- Silver upper face of a cordless handset; it frames display, keys and earpiece.
- Datum: middle of its lower edge; y up, heights from its back.
- Recess: 43.7 mm wide, y = −0.15 to 96.05, ends bowed outward. The surrounding face is crowned to a 300 mm radius, 2.2 mm high at the centreline.
- Behind it: a floor 1.2 mm thick, with free 1.8 mm holes at (±9.4, 1.8), (±14.5, 30.6) and (±14.5, 78.6). It is open behind the keys, from 1.2 mm inside the panel's edge up to y = 28.1, save for lugs round the two lowest holes, and behind the window, save for a 0.7 mm ledge.
- Window 37.8 x 34.4 mm at y = 53.4.
- Keys: bar 38.2 x 4.5 mm at y = 23.6; tilting square, 15.9 mm at the panel's back, at y = 10.6; a call key on each side, x = 11.1 to 19, y = 4 to 18.2.
- Earpiece at y = 85.6: three 4.4 mm sound holes in the floor, 4.7 mm from its centre, at 30°, 150° and 270°.
- A thumb may press the earpiece with 50 N.
- 500,000 a year.

An ABS moulding painted silver suits both the colour and the many openings. It fills the recess with 0.15 mm all round and follows the crown, so it is 2.2 mm thick in the middle and 1.4 mm at the edges.

Sound leaves through a ring slot 1 mm wide around a disc. Three bridges, 1 mm wide and 1.4 mm high, carry the disc. They start at the back, so they lie deep in the slot and hardly show. They sit between the sound holes. If they took all 50 N alone, the shear would be 50 / (3 x 1.4) = 12 MPa, and the floor behind the disc helps.

Six 1.6 mm pins pass through the floor and are heat-staked to heads 2.8 mm across, which needs no extra parts. The bars beside the window are only about 2.6 mm wide, so the panel is handled with care until it is staked.

CAD program (OpenSCAD, mm):

```openscad
// Face panel, in the handset's axes: the brief's datum lies at y = 57.4, z = 4.8.
//
// It is drawn with its pins already staked; for the mould, set staked = false.

$fn = 96;
eps = 0.01;

DRAFT = 1.5;
RIB_DRAFT = 0.6;
LENGTH = 155;
FACE = 7;
CROWN_R = 300;
// z behind the face, and behind the floor under the panel
INSIDE = 4.8;
FLOOR = 3.6;
PANEL_W = 43.4;
PANEL_Y = [57.4, 153.3];
PANEL_R = [9.5, 11.5];
PANEL_ARC = [85, 75];
SEAM_GAP = 0.15;
EAR_Y = 143;
EAR_SLOT = 13.8;
EAR_DISC = 11.8;
EAR_DISH = 15.6;
WINDOW_Y = 110.8;
WINDOW = [37.8, 34.4];
STAKES = [for (side = [-1, 1], p = [[9.4, 59.2], [14.5, 88], [14.5, 136]]) [side * p.x, p.y]];
STAKE_D = 1.6;
STAKE_HEAD = [2.8, 0.7];
KEY_GAP = 0.2;
BAR_Y = 81;
BAR = [38.2, 4.5];
ROCKER_Y = 68;
ROCKER = 15.8;
ROCKER_R = 3.2;
ROCKER_GAP = 0.25;
CALL_CORNERS = [[10.9, 60.7], [19, 62], [19.2, 75.7], [10.9, 75.8]];
CALL_RADII = [2.8, 5.2, 2.4, 2.4];

function unit(v) = v / norm(v);

// Straight sides, with round corners and bowed ends: radii and arcs are (below, above).
module panel_shape() {
    hull()
        for (i = [0, 1]) {
            inward = i == 0 ? 1 : -1;
            r = PANEL_R[i];
            bow = PANEL_ARC[i];
            x = PANEL_W / 2 - r;
            reach = asin(x / (bow - r));  // half the angle of the bow, between the corners
            translate([0, PANEL_Y[i] + inward * bow]) {
                for (side = [-1, 1])
                    translate([side * x, -inward * (bow - r) * cos(reach)])
                        circle(r);
                polygon([for (t = [-1 : 1/16 : 1])
                    bow * [sin(t * reach), -inward * cos(t * reach)]]);
            }
        }
}

// A key's opening, from its corners, counterclockwise.
module key_shape(corners, radii) {
    n = len(corners);
    steps = 24;
    polygon([
        for (i = [0 : n - 1])
            let (
                u = unit(corners[(i + n - 1) % n] - corners[i]),
                v = unit(corners[(i + 1) % n] - corners[i]),
                centre = corners[i] + (u + v) * radii[i] / abs(cross(u, v)),
                start = atan2(u.x, -u.y),
                sweep = 180 - acos(u * v)
            )
            for (k = [0 : steps])
                let (a = start + sweep * k / steps)
                centre + radii[i] * [cos(a), sin(a)]
    ]);
}

module tile(y, size, radius, grow = 0) {
    translate([0, y])
        offset(r = radius + grow)
            square([size.x - 2 * radius, size.y - 2 * radius], center = true);
}

module call_shape() {
    key_shape(CALL_CORNERS, CALL_RADII);
}

// All that lies behind the handset's curved face.
module crown() {
    translate([0, -5, FACE - CROWN_R])
        rotate([-90, 0, 0])
            cylinder(r = CROWN_R, h = LENGTH + 10, $fn = 1440);
}

// Round posts, d across at the tip and wider at the root.
module boss(spots, d, root, tip, draft = RIB_DRAFT) {
    height = abs(tip - root);
    for (p = spots)
        translate([p.x, p.y, root])
            mirror([0, 0, tip < root ? 1 : 0])
                cylinder(r1 = d / 2 + height * tan(draft), r2 = d / 2, h = height);
}

staked = true;

module blank() {
    height = FACE - INSIDE + 1;
    intersection() {
        hull() {
            translate([0, 0, INSIDE])
                linear_extrude(eps)
                    panel_shape();
            translate([0, 0, INSIDE + height])
                linear_extrude(eps)
                    offset(delta = -height * tan(DRAFT))
                        panel_shape();
        }
        crown();
    }
}

module ear_dish() {
    depth = 0.6;
    slope = (EAR_DISH - EAR_SLOT) / 2 / depth;
    translate([0, EAR_Y, FACE - depth])
        cylinder(r1 = EAR_SLOT / 2, r2 = EAR_DISH / 2 + eps * slope, h = depth + eps);
}

module openings() {
    translate([0, 0, INSIDE - eps])
        linear_extrude(FACE) {
            tile(WINDOW_Y, WINDOW, 1, SEAM_GAP);
            tile(BAR_Y, BAR, 1.8, KEY_GAP);
            tile(ROCKER_Y, [ROCKER, ROCKER], ROCKER_R, ROCKER_GAP);
            call_shape();
            mirror([1, 0]) call_shape();
        }
}

module ear_slot() {
    translate([0, EAR_Y, INSIDE - eps])
        cylinder(d = EAR_SLOT, h = FACE);
}

module bridges() {
    translate([0, EAR_Y, INSIDE])
        for (a = [90, 210, 330])
            rotate(a)
                translate([(EAR_SLOT + EAR_DISC) / 4, 0, 0])
                    linear_extrude(1.4)
                        square([2, 1], center = true);
}

module stakes() {
    head_d = STAKE_HEAD[0];
    head_h = STAKE_HEAD[1];
    boss(STAKES, STAKE_D, INSIDE + eps,
         FLOOR - (staked ? eps : head_h * pow(head_d / STAKE_D, 2)));
    if (staked)
        boss(STAKES, head_d, FLOOR, FLOOR - head_h);
}

union() {
    difference() {
        blank();
        ear_dish();
        openings();
        ear_slot();
    }
    boss([[0, EAR_Y]], EAR_DISC, INSIDE, FACE - 0.2);
    bridges();
    stakes();
}
```
